An air-driven shear cuts cord on a bench. Its body is a round cylinder, 29.9 mm in diameter, standing upright, and its lower end must sit exactly 30 mm above the bench plate so that the blades meet the cord. I need a holder for it, 24 a year.

The shear's axis crosses the cord line. Two M6 screws come up through the 15 mm bench plate, 14 mm to each side of the cord. Along the cord, a neighbour stands 21 mm from the axis. The fitter must be able to turn the shear to line up its blades, then lock it, and lift it out for sharpening. Benches come in left and right hand, with access from opposite sides. Everything above height 75 belongs to the shear.

Turning, locking and lifting out all suggest a plain socket with a set screw. I mill the post from a block of aluminium 6061, 40 mm along the cord, 50 mm across it and 75 mm high. The 40 mm leaves 1 mm to the neighbour and a 5 mm wall beside the socket.

The socket is 30 mm in diameter and 45 mm deep, so its floor is the 30 mm seat and no shim is needed. With 0.1 mm of play the shear turns by hand.

Across the cord the walls are 10 mm thick, enough for an M4 set screw of 8 mm. That hole, at height 58, goes through both sides, so the same post serves left and right benches.

The M6 threads in the foot are 13 mm deep, with drill holes to 16 mm, which leaves 14 mm of solid metal under the seat.

The model, in CadQuery:

```python
"""Shear post."""

import cadquery as cq

PITCH = {3: 0.5, 4: 0.7, 5: 0.8, 6: 1, 8: 1.25, 10: 1.5, 12: 1.75, 16: 2, 20: 2.5}  # ISO 261 coarse
BLOCK_SCREWS = [(0, -14), (0, 14)]


def tapped(body, m, points, face, depth):
    """Blind threads, with the tap drill three pitches deeper."""
    return (
        body.faces(face).workplane(origin=(0, 0, 0))
        .pushPoints(points).hole(m, depth)
        .faces(face).workplane(origin=(0, 0, 0))
        .pushPoints(points).hole(m - PITCH[m], depth + 3 * PITCH[m])
    )


def pedestal(length, width, height):
    body = cq.Workplane("XY").box(length, width, height, centered=(True, True, False))
    return tapped(body, 6, BLOCK_SCREWS, "<Z", 13)


SHEAR_SEAT = 30
SHEAR_D = 30

result = (
    pedestal(40, 50, 75)
    .copyWorkplane(cq.Workplane("XY", origin=(0, 0, 75)))
    .hole(SHEAR_D, 75 - SHEAR_SEAT)
    .copyWorkplane(cq.Workplane("XZ", origin=(0, -25, 58)))
    .hole(4, 50)
)
```
